This plate is the underside of a six-rotor drone's centre. It joins six arm clamps and carries the battery bay. We need 200 a year. Datum: centre, x right, y to the nose.
- Clamps every 60° from +x: M4 screws at radii 166, 183 and 200, 17.5 mm each side; 4 mm dowels at radii 170 and 192.
- M4 strut bolts: x ±122.75, ±149.75; y ±53.5, ±80.5.
- M4 bay posts: ±105, ±115.
- M3 at 30°, 150°, 210°, 330°: spacers at radii 58 and 84; canopy lugs at 177, 15 mm toward the y axis.
- M3 electrical units: (±12.5, −91/−139), (±36, −109/−121).
- Mast foot: M3 at (±11, 240); a 5 mm rod passes (0, 240).

The canopy's skirt stands 192 mm out between arms, with a 64 mm gap at the nose. Each clamp brings 2 kN in plane; each bay post pulls 800 N in a hard landing.

The plate has to tie many bolt patterns together in one flat piece, so it is 2 mm 7075 sheet, laser-cut. That needs no tool at 200 a year.

The outline follows the loads: a lobe runs out to 211 mm over each clamp, past its last screws, and the flats between lie at 184 mm, 8 mm inside the skirt. Even at the lobe's 62 mm tip, less two 4.5 mm holes, 2 kN gives 2,000 / (53 x 2) = 19 MPa. Bending under the bay posts is the harder case, but each post hole is close to a clamp, which keeps the free span short.

A 60 mm tongue carries the mast foot through the skirt's gap, with 2 mm free each side. Six 60 x 30 mm slots inside the clamps save 9 g each.

M4 holes are 4.5 mm and M3 holes 3.4 mm. The dowel holes are 4.15 mm, so the dowels set each arm's direction and the screws clamp it.

CAD program (CadQuery, mm):

```python
"""Lower plate."""

import math
import cadquery as cq

ARM_Z = 510
ARM_ANGLES = [60 * k for k in range(6)]
CLEAR = {2.5: 2.9, 3: 3.4, 4: 4.5}
PLATE_T, PLATE_GAP = 2, 46
PLATE_OUT = PLATE_GAP / 2 + PLATE_T
PLATE_FLAT, PLATE_TIP, PLATE_LOBE, PLATE_FOOT, PLATE_CORNER = 184, 211, 31, 57, 6
CLAMP_R = 160
CLAMP_SCREW_XS = (6, 23, 40)
CLAMP_SCREW_Y = 17.5
ROOT_PIN_SLIP = 4.15
ROOT_PIN_XS = (10, 32)
WINDOW_R, WINDOW_L, WINDOW_W = 116, 60, 30
SERVICE_Y = -115
HATCH_POST_R = 84
CANOPY_LUG_R = 177
CANOPY_LUG_ASIDE = 15
TRACK = 640
STRUT_Y = 67
SPLAY = 21.5
CAP_D = 32
BAY_TOP = ARM_Z - PLATE_OUT
LEG_REACH = (BAY_TOP - CAP_D / 2) / math.cos(math.radians(SPLAY))
SOCKET_X = TRACK / 2 - LEG_REACH * math.sin(math.radians(SPLAY))
SOCKET_PITCH = 27
SOCKET_SHIFT = 1
BAY_W = 224
PANEL_T = 2
BAR = 10
BAY_IN = BAY_W / 2 - PANEL_T
BAY_POST_X = BAY_IN - BAR / 2
BAY_POST_Y = 115
BAY_POSTS = [(x, y) for x in (BAY_POST_X, -BAY_POST_X) for y in (BAY_POST_Y, -BAY_POST_Y)]
BOARD_HOLE_R = 58
BOARD_HOLE_ANGLES = (30, 150, 210, 330)
FUSE_AT = (12.5, SERVICE_Y)
INLET_AT = (36, SERVICE_Y)
FUSE_SCREW_Y = 24
INLET_SCREW_Y = 6
MAST_Y = 240
TONGUE_W = 60
TONGUE_END = 17
FOOT_WAY_D = 6
FOOT_SCREW_XS = (11, -11)


def turned(point, angle):
    c, s = math.cos(math.radians(angle)), math.sin(math.radians(angle))
    return (point[0] * c - point[1] * s, point[0] * s + point[1] * c)


CLAMP_SCREWS = [(x, y) for x in CLAMP_SCREW_XS for y in (CLAMP_SCREW_Y, -CLAMP_SCREW_Y)]
ROOT_SCREWS = [turned((CLAMP_R + x, y), a) for a in ARM_ANGLES for x, y in CLAMP_SCREWS]
ROOT_PINS = [turned((CLAMP_R + x, 0), a) for a in ARM_ANGLES for x in ROOT_PIN_XS]
QUARTERS = [(sx, sy) for sx in (1, -1) for sy in (1, -1)]
WEBS = [turned((SOCKET_X + SOCKET_SHIFT, y), angle) for angle in (0, 180) for y in (STRUT_Y, -STRUT_Y)]
WEB_BOLTS = [(x + sx * SOCKET_PITCH / 2, y + sy * SOCKET_PITCH / 2) for x, y in WEBS for sx, sy in QUARTERS]
BOARD_HOLES = [turned((BOARD_HOLE_R, 0), a) for a in BOARD_HOLE_ANGLES]
HATCH_POSTS = [turned((HATCH_POST_R, 0), a) for a in BOARD_HOLE_ANGLES]
CANOPY_LUGS = [turned((CANOPY_LUG_R, s * CANOPY_LUG_ASIDE), a) for a, s in zip(BOARD_HOLE_ANGLES, (1, -1, 1, -1))]
UNIT_SCREWS = [(sx * x, y + sy * dy) for (x, y), dy in ((FUSE_AT, FUSE_SCREW_Y), (INLET_AT, INLET_SCREW_Y)) for sx, sy in QUARTERS]
FOOT_SCREWS = [(x, MAST_Y) for x in FOOT_SCREW_XS]


def plate_corners():
    foot = turned((PLATE_FLAT, -PLATE_FOOT), 30)
    lobe = [(foot[0], -foot[1]), (PLATE_TIP, -PLATE_LOBE), (PLATE_TIP, PLATE_LOBE), foot]
    return [turned(p, angle) for angle in ARM_ANGLES for p in lobe]


tongue = (
    cq.Workplane("XY")
    .box(TONGUE_W, MAST_Y + TONGUE_END, PLATE_T, centered=(True, False, False))
    .edges("|Z and >Y")
    .fillet(TONGUE_END)
)

plate = (
    cq.Workplane("XY")
    .polyline(plate_corners())
    .close()
    .extrude(PLATE_T)
    .edges("|Z")
    .fillet(PLATE_CORNER)
    .union(tongue)
)

# Where the tongue leaves the plate
plate = (
    plate.edges("|Z")
    .edges(
        cq.selectors.BoxSelector(
            (-TONGUE_W / 2 - 1, PLATE_FLAT - 1, -1),
            (TONGUE_W / 2 + 1, PLATE_FLAT + 1, PLATE_T + 1),
        )
    )
    .fillet(4)
)

plate = (
    plate.faces(">Z")
    .workplane(origin=(0, 0, 0))
    .polarArray(WINDOW_R, 0, 360, len(ARM_ANGLES))
    .slot2D(WINDOW_L, WINDOW_W)
    .cutThruAll()
)

plate = (
    plate.faces(">Z")
    .workplane(origin=(0, 0, 0))
    .pushPoints(ROOT_SCREWS + WEB_BOLTS + BAY_POSTS)
    .hole(CLEAR[4])
    .pushPoints(BOARD_HOLES + HATCH_POSTS + CANOPY_LUGS + UNIT_SCREWS + FOOT_SCREWS)
    .hole(CLEAR[3])
    .pushPoints(ROOT_PINS)
    .hole(ROOT_PIN_SLIP)
    .pushPoints([(0, MAST_Y)])
    .hole(FOOT_WAY_D)
)

result = plate
```
